This part closes the gap under a floor robot's bumper and stops the bumper lifting off. Datum: the robot's centre, x to the rear, heights from the floor.

- Bumper: inner wall of radius 171.5 mm about x = -3, lower edge at 18 mm, ends at x = 12.7. It has six screw bosses with faces at 19.7 mm, on radius 168.6 about x = -3, at ±97, ±122 and ±168 degrees from the rear. They take 2.2 mm thread-forming screws.
- Chassis: a rim over the front half, 164.3 mm in outer radius, underside at 20.1 mm.
- Bottom cover: front edge at radius 157.5 mm.
- Caster: turns within a 44 mm circle about x = -135.

The bumper moves 4 mm backward and 1.8 mm to either side. The robot drives over door sills, so nothing may catch. We need 300,000 a year.

The strip must reach under the chassis rim and stay there wherever the bumper floats. Its inner radius is 162 mm, which overlaps the rim by 2.3 mm. With the bumper 1.8 mm to one side, 0.5 mm still holds. At full backward travel the front edge keeps 0.5 mm from the bottom cover, or 0.1 mm with the full side float as well.

The outer edge follows the bumper's wall with 0.2 mm of clearance. At 1.6 mm thick, the strip lies between 18.1 and 19.7 mm. That keeps it above the bumper's lower edge and 0.4 mm under the rim, so it slides freely. The six screw holes are countersunk from below, so no head catches on a sill.

A notch of 26 mm radius is centred 4 mm ahead of the caster. At full travel it lies concentric with the caster's circle and leaves 4 mm all round.

It is a flat ABS injection moulding, like the visible plastic around it, and its straight draw needs no slides.

CAD program (build123d, mm):

```python
"""Bumper strip."""

import math
from build123d import *

def polar(radius, angle, about=(0, 0)):
    return about[0] + radius * math.cos(math.radians(angle)), about[1] + radius * math.sin(math.radians(angle))


def both(*spots):
    """Each spot on the left and on the right."""
    return [(x, side * abs(y)) for x, y in spots for side in (-1, 1)]


WALL = 2
DRAFT = 0.6
SMALL_CLEAR = 2.6
BUMPER_AT = (-3, 0)
BUMPER_R = 173.5
BUMPER_END_X = 13
BUMPER_TRAVEL = 4
STRIP_Z = 19.7
STRIP_SCREWS = both(*(polar(168.6, a, BUMPER_AT) for a in (97, 122, 168)))
CASTER_AT = (-135, 0)
FORK_D = 44


def discs(d, *spots):
    with BuildSketch() as sketch:
        with Locations(*(spots or [(0, 0)])):
            Circle(d / 2)
    return sketch.sketch


def rect(x0, x1, y0, y1, r=0):
    with BuildSketch() as sketch:
        with Locations(((x0 + x1) / 2, (y0 + y1) / 2)):
            RectangleRounded(abs(x1 - x0), abs(y1 - y0), r) if r else Rectangle(abs(x1 - x0), abs(y1 - y0))
    return sketch.sketch


def polygon(*corners, r=0):
    """Corners are (x, y), or (x, y, radius)."""
    spots = [c[:2] for c in corners]
    clockwise = sum(a[0] * b[1] - a[1] * b[0] for a, b in zip(spots, spots[1:] + spots[:1])) < 0
    with BuildSketch() as sketch:
        Polygon(*(spots[::-1] if clockwise else spots), align=None)
        for x, y, *radius in corners:
            if radius or r:
                fillet(sketch.vertices().sort_by_distance((x, y, 0))[0], radius[0] if radius else r)
    return sketch.sketch


def prism(shapes, start, end, draft=None, plane=Plane.XY):
    """Solids from the sketches at start to end; they narrow by the draft, which walls to 3 mm go without."""
    high = abs(end - start)
    draft = (DRAFT if high > 3.001 else 0) if draft is None else draft
    solids = []
    for face in [f for shape in (shapes if isinstance(shapes, list) else [shapes]) for f in shape.faces()]:
        solid = Solid.extrude(face, (0, 0, end - start))
        if draft:
            walls = [f for f in solid.faces() if abs(f.normal_at().Z) < 0.5]
            solid = solid.draft(walls, Plane((0, 0, 0), z_dir=(0, 0, end - start)), draft)
        solids.append(plane.offset(start).location * solid)
    return solids


def pad(shapes, start, end, draft=None, plane=Plane.XY):
    add(prism(shapes, start, end, draft, plane))


def pocket(shapes, start, end, draft=None, plane=Plane.XY):
    add(prism(shapes, start, end, draft, plane), mode=Mode.SUBTRACT)


def turned(*corners, about=(0, 0)):
    """A solid of revolution about an upright axis; corners are (r, z) or (r, z, radius)."""
    return Pos(*about) * Solid.revolve((Plane.XZ * polygon(*corners)).face(), 360, Axis.Z)


def cut(*solids):
    add(list(solids), mode=Mode.SUBTRACT)


with BuildPart() as strip:
    pad((discs(2 * (BUMPER_R - WALL - 0.2), BUMPER_AT) - discs(2 * 162)) & rect(-200, BUMPER_END_X - 4, -200, 200), STRIP_Z - 1.6, STRIP_Z)
    pocket(discs(FORK_D + 8, (CASTER_AT[0] - BUMPER_TRAVEL, 0)), STRIP_Z - 1.6, STRIP_Z)
    cut(*(turned((0, STRIP_Z - 1.6), (2, STRIP_Z - 1.6), (SMALL_CLEAR / 2, STRIP_Z - 0.9), (SMALL_CLEAR / 2, STRIP_Z), (0, STRIP_Z), about=spot) for spot in STRIP_SCREWS))  # sunk heads catch on no sill

result = strip.part
```
